A hand lever clamps a drone's folding arm open for flight. Turning it shut must squeeze a spring stack by 0.42 mm and stay shut by itself. Datum: its pivot, x outward along the arm, y toward the arm's axis, z along the pivot.

- Pivot: an 11.9 mm steel barrel, 39.8 mm long. A 6 mm stud from the hinge runs through its middle along x, with 14 mm springs and a nut beyond it, to x = 27.5.
- The lever pushes toward the hinge on two bronze dishes of 13.5 mm radius, centred at (1.5, 0), each 12.8 mm wide, at z = ±13.5.
- Between them the arm has a rib 14 mm thick, reaching x = 31. A 5 mm lock pin passes through lever and rib at (25, 12.5).
- The arm's 47 mm round sleeve has its axis at y = 41. Two flats on it at y = 17.5, one on each side of the rib from z = ±7 to ±12, serve as the stop.
- Pull when shut: 4.9 kN. A gloved palm gives at most 150 N.
- Dust, spray and grease; 1,200 levers a year.

The lever is an eccentric with a handle. The cam has a radius of 8.5 mm and sits 3.5 mm off the pivot. It goes 8 degrees past dead centre before the cheeks meet the sleeve, so the springs hold it shut.

Two cheeks, each 12.7 mm wide, share the 4.9 kN between the dishes. A 14.4 mm slot between them clears the rib, springs and nut, and runs to x = 38, past the rib's end. On the loaded side there are 6 mm of metal between barrel and cam face.

The handle reaches 88 mm. I estimate 11.2 N m to close a greased lever, so the palm pushes with 11.2 / 0.088, about 130 N. The handle narrows to 16 mm in height, and its tip flares away from the arm so that fingers get behind it.

It is milled from 7075. Bare aluminium would gall on bronze and steel, so cam and bore are hard anodised, 25 µm thick.

The part in CadQuery (millimetres):

```python
"""Latch lever. Its eccentric draws the arm's half of the hinge onto the frame's and goes past dead centre before the cheeks meet the sleeve. Greased, it takes about 130 N from the palm at its flared tip."""

import math
import cadquery as cq

FORK_H = 39.8
FLANGE_L = 16
SLEEVE_D = 47
LATCH_Y = -41
LEVER_BARREL_D = 12
SHOE_T = 4.5
SEAT_R = 13.5
SEAT_DEPTH = 0.5
CAM_R, CAM_THROW, CAM_PAST, LEVER_L, LEVER_TIP_H, LEVER_SLOT, LEVER_SLOT_END = 8.5, 3.5, 8, 88, 16, 14.4, 38
LOCK_D = 5
LOCK_AT = (57, -28.5)
LOCK_PLAY = (0.1, 0.4)


def sin(angle):
    return math.sin(math.radians(angle))


def cos(angle):
    return math.cos(math.radians(angle))


def polar(r, angle):
    return cq.Vector(r * cos(angle), r * sin(angle))


CAM = polar(CAM_THROW, 180 + CAM_PAST)
SEAT_X = FLANGE_L + SHOE_T - SEAT_DEPTH + SEAT_R
LEVER_X = SEAT_X - math.sqrt((SEAT_R - CAM_R) ** 2 - CAM.y**2) - CAM.x
LEVER_H = FORK_H
LEVER_LOCK = (LOCK_AT[0] - LEVER_X, LOCK_AT[1] - LATCH_Y)


def near(*points):
    return lambda edge: any(math.dist((edge.Center().x, edge.Center().y), p) < 0.01 for p in points)


outer, inner, pad, waist = CAM.y - CAM_R, CAM.y + CAM_R, -LATCH_Y - SLEEVE_D / 2, 58

plan = (
    cq.Workplane("XY")
    .moveTo(CAM.x, outer)
    .lineTo(24, outer)
    .lineTo(waist, -4)
    .lineTo(LEVER_L, -7)
    .lineTo(LEVER_L, -2)
    .lineTo(waist, 2.5)
    .lineTo(33, pad)
    .lineTo(19, pad)
    .lineTo(9, inner)
    .lineTo(CAM.x, inner)
    .threePointArc((CAM.x - CAM_R, CAM.y), (CAM.x, outer))
    .close()
    .extrude(LEVER_H / 2, both=True)
    .edges("|Z")
    .filter(near((24, outer), (waist, -4), (waist, 2.5), (9, inner)))
    .fillet(10)
)

side = [(-12, LEVER_H / 2), (LEVER_SLOT_END, LEVER_H / 2), (waist, LEVER_TIP_H / 2), (LEVER_L - 3, LEVER_TIP_H / 2), (LEVER_L, LEVER_TIP_H / 2 - 3)]
flank = (
    cq.Workplane("XZ")
    .polyline([(x, -z) for x, z in side] + side[::-1])
    .close()
    .extrude(20, both=True)
    .edges("|Y")
    .filter(lambda edge: abs(edge.Center().x - waist) < 0.01)
    .fillet(12)
)

slot = (
    cq.Workplane("XZ")
    .rect(2 * LEVER_SLOT_END, LEVER_SLOT)
    .extrude(20, both=True)
    .edges("|Y")
    .fillet(5.2)
)

result = (
    plan.intersect(flank)
    .cut(slot)
    .copyWorkplane(cq.Workplane("XY", origin=(0, 0, LEVER_H / 2)))
    .pushPoints([(0, 0)])
    .hole(LEVER_BARREL_D)
    .pushPoints([LEVER_LOCK])
    .hole(LOCK_D + LOCK_PLAY[0])
)
```
